People load a slat conveyor close to its tail sprockets, and a finger must not get in where chain and sprocket meet. Design the guard for one side of one sprocket; it fits inside the chain's loop. Measure from the tail shaft's middle position. The shaft moves 10 mm either way to tension the chain, and carries a hub 56 mm across. A 50 mm square steel tube crosses 110 mm in front. The chain's link plates leave 134 mm clear between upper and lower run. They are 14.5 mm wide overall, but rivet heads and the connecting link stand out further. The teeth are 7.2 mm wide. Allow a 30 N push from a finger. The yearly number is 240.

The guard is a flat cheek that fills the loop beside the sprocket. At 130 mm high it ends 2 mm inside the link plates above and below, so rivet heads and the connecting link pass without touching, although the cheek stands only 9 mm from the chain's middle.

It runs from the cross tube, where it is welded, to 10 mm beyond the shaft's middle position. The chain meets the sprocket straight above and below the shaft, so the cheek still reaches that line at full tension. A 60 mm slot, open to the rear, clears the hub by 2 mm over the whole adjustment and lets the shaft come out.

2 mm DC01 is enough. A 30 N push at the tip bends it by an estimated 1 to 2 mm, and the teeth are 5.4 mm away. It is laser-cut flat, with no folds, and painted with the frame it is welded to.

The model, in CadQuery:

```python
"""Nip guard."""

import cadquery as cq

LEG = 50
CROSS_TUBE_Y = (80, 740, 1570)
LINK = 12.7
RUN_LINKS = 150
HEAD_SHAFT_Y = -200
TAKE_UP = 20
TAIL_SHAFT_Y = HEAD_SHAFT_Y + RUN_LINKS * LINK  # the shaft's middle position, which is the model's origin
SPROCKET_HUB_D = 56
CHEEK_T = 2
CHEEK_H = 130

front, slot = CROSS_TUBE_Y[-1] + LEG / 2 - TAIL_SHAFT_Y, SPROCKET_HUB_D + 4
cheek = (
    cq.Workplane("XY", origin=(front, 0, 0))
    .box(TAKE_UP / 2 - front, CHEEK_H, CHEEK_T, centered=(False, True, False))
    .edges("|Z")
    .fillet(5)
    .cut(
        cq.Workplane("XY", origin=(TAKE_UP / 2, 0, 0))
        .slot2D(2 * TAKE_UP + slot, slot)
        .extrude(CHEEK_T)
    )
)

result = cheek
```
